- Purpose: draws a hose timer on to a garden tap by hand while the timer itself stays still.
- Datum: its rear face, z toward the tap.
- It turns on a fixed spigot 19.9 mm across and pulls on that spigot's flange, 24.2 mm across, from z = 4.5 to 7.1. The flange's rear edge is rounded to 0.6 mm.
- A strainer washer 25.5 mm across and 3 mm thick lies on the flange. Its three tabs reach a diameter of 27.4 mm and must stay behind the thread.
- Tap thread: 3/4-11.5 NH, pitch 2.209 mm, female minor diameter at least 24.37 mm.
- Axial pull up to 540 N from tightening and water pressure.
- Wet hands, sun, spray.
- Plant: no unscrewing or collapsing mould cores; lathes are available.
- 200,000 a year, at low cost.

The thread decides how this nut is made. Without an unscrewing core it can't come finished from the mould, so I mould it in black ABS with a plain bore and cut the thread on a lathe. A recess 4 mm long and 27.4 mm across gives the tool its run-out, and also holds the washer's tabs behind the thread.

The 540 N goes from the thread to the floor. Outside the recess, the flutes leave a wall of about 1.6 mm; its ring of 146 mm² sees 3.7 MPa. The 4.4 mm floor shears at about 1.6 MPa. The inside corners raise the stress, so recess and floor have 0.8 mm radii.

Those stresses are averages. The flange bears about 3 mm inside the middle of the 1.6 mm wall, so the pull, 5.9 N per mm of girth, also bends it. If the floor takes half of that moment, the wall's inner face sees about 25 MPa in all. ABS yields at about 40 MPa and creeps well below that, so the first nuts must hold 540 N for some weeks in the warm; if they craze, the wall needs 1 mm more on its outside.

Six ribs reach 36.4 mm across for a wet grip, with four tapered flutes between each pair. Ribs and flutes all run along the axis and taper, so the nut pulls straight out of a two-part mould.

CAD program (FreeCAD, mm):

```python
"""Swivel nut. Origin: the middle of its rear face; the mouth looks up z."""

from math import radians, sin, tan
import FreeCAD as App
import Part
from FreeCAD import Vector

PITCH, THREAD_FLAT = 25.4 / 11.5, 0.3
FEMALE_MAJOR, FEMALE_MINOR = 27.3, 24.6
SOCKET_D = 20
NUT_L = 19.5
NUT_R = 15.8
NUT_HUB_R = 12.5
NUT_HUB_L = 1.3
NUT_CONE_L = 1.7
NUT_RIBS = 6
NUT_RIB_R = 18.2
NUT_RIB_W = 3.6
NUT_RIB_START = 3.3
NUT_RIB_END = 18
FLUTE_STEP, FLUTE_R, FLUTE_END_R, FLUTE_L = 10.5, 1.7, 0.9, 13
NUT_FLOOR, RECESS_Z, RECESS_W, RECESS_D, NUT_FILLET = 4.4, 6.8, 4, 27.4, 0.8

ORIGIN, X, Y, Z = Vector(0, 0, 0), Vector(1, 0, 0), Vector(0, 1, 0), Vector(0, 0, 1)


def outline(points, rounds=()):
    """A closed wire through the points; `rounds` lists (point's number, radius)."""
    corners = [(p,) for p in points]
    for k, radius in rounds:
        p = points[k]
        a = (points[k - 1] - p).normalize()
        b = (points[(k + 1) % len(points)] - p).normalize()
        half = a.getAngle(b) / 2
        reach = radius / tan(half)
        middle = p + (a + b).normalize() * (radius / sin(half) - radius)
        corners[k] = (p + a * reach, middle, p + b * reach)
    edges = []
    for k, corner in enumerate(corners):
        edges.append(Part.LineSegment(corners[k - 1][-1], corner[0]).toShape())
        if len(corner) == 3:
            edges.append(Part.Arc(*corner).toShape())
    return Part.Wire(edges)


def turned(*section, rounds=(), side=X):
    """A half section of (radius, height) points, revolved; `rounds` lists (point's number, radius)."""
    half = outline([side * r + Z * h for r, h in section], rounds)
    return Part.Face(half).revolve(ORIGIN, Z, 360)


def hose_thread(major, minor, start, turns):
    """The 60 degree ridge of a right-hand hose thread, a turn at a time from the height `start` up."""
    inner = minor / 2 - 0.2
    half = THREAD_FLAT / 2 + (major / 2 - inner) * tan(radians(30))
    lead = Part.Wire(Part.makeHelix(PITCH, PITCH, major / 2))
    ridge = outline([
        Vector(major / 2, 0, -THREAD_FLAT / 2),
        Vector(inner, 0, -half),
        Vector(inner, 0, half),
        Vector(major / 2, 0, THREAD_FLAT / 2),
    ])
    turn = lead.makePipeShell([ridge], True, True)
    return [turn.translated(Vector(0, 0, start + k * PITCH)) for k in range(turns)]


def rib_section(z, inset=0):
    """The rib's outline at the height z, drawn in by `inset` all round."""
    x1, x2, y = NUT_R - 2 + inset, NUT_RIB_R - inset, NUT_RIB_W / 2 - inset
    return outline(
        [Vector(x1, -y, z), Vector(x2, -y, z), Vector(x2, y, z), Vector(x1, y, z)],
        rounds=[(1, 1.3 - inset), (2, 1.3 - inset)],
    )


threaded = True

bore, neck = FEMALE_MINOR / 2, SOCKET_D / 2 + 0.1

end = rib_section(NUT_RIB_END)
foot = rib_section(NUT_RIB_START, (NUT_RIB_END - NUT_RIB_START) * tan(radians(1)))
rib = Part.makeLoft([end, foot], True, True)
foot_edges = [
    e for e in rib.Edges
    if e.BoundBox.ZMax < NUT_RIB_START + 0.1 and e.BoundBox.XMax > NUT_R  # all but the inner one
]
rib = rib.makeFillet(0.8, foot_edges)
tip = rib_section(NUT_RIB_END + 1.4, 1.4 * tan(radians(35)))
rib = rib.fuse(Part.makeLoft([end, tip], True, True))

nut = turned(
    (neck, 0), (NUT_HUB_R, 0), (NUT_HUB_R + 0.05, NUT_HUB_L), (NUT_R - 0.16, NUT_HUB_L + NUT_CONE_L), (NUT_R, NUT_RIB_END), (NUT_R - 0.6, NUT_L),
    (bore + 1.4, NUT_L), (bore + 0.14, NUT_L - 1.3), (bore, NUT_FLOOR), (neck + 0.05, NUT_FLOOR),
    rounds=[(2, 1), (3, 1), (8, NUT_FILLET)], side=Y,
)
for k in range(NUT_RIBS):
    nut = nut.fuse(rib.rotated(ORIGIN, Z, k * 360 / NUT_RIBS))

flute = Part.makeCone(FLUTE_R, FLUTE_END_R, FLUTE_L, Vector(NUT_R + FLUTE_END_R, 0, NUT_HUB_L + 0.5), Z)
for k in (-1.5, -0.5, 0.5, 1.5):  # four flutes between two ribs run out toward the mouth
    first = 180 / NUT_RIBS + k * FLUTE_STEP
    nut = nut.cut([flute.rotated(ORIGIN, Z, first + i * 360 / NUT_RIBS) for i in range(NUT_RIBS)])

if threaded:  # the washer's recess gives the lathe tool its run-out, for want of an unscrewing core
    nut = nut.cut(
        turned((0, RECESS_Z), (RECESS_D / 2, RECESS_Z), (RECESS_D / 2, RECESS_Z + RECESS_W), (0, RECESS_Z + RECESS_W), rounds=[(1, NUT_FILLET)])
    )
    for turn in hose_thread(FEMALE_MAJOR, FEMALE_MINOR, RECESS_Z + RECESS_W - PITCH, 6):
        nut = nut.cut(turn)

result = nut
Part.show(result)
```
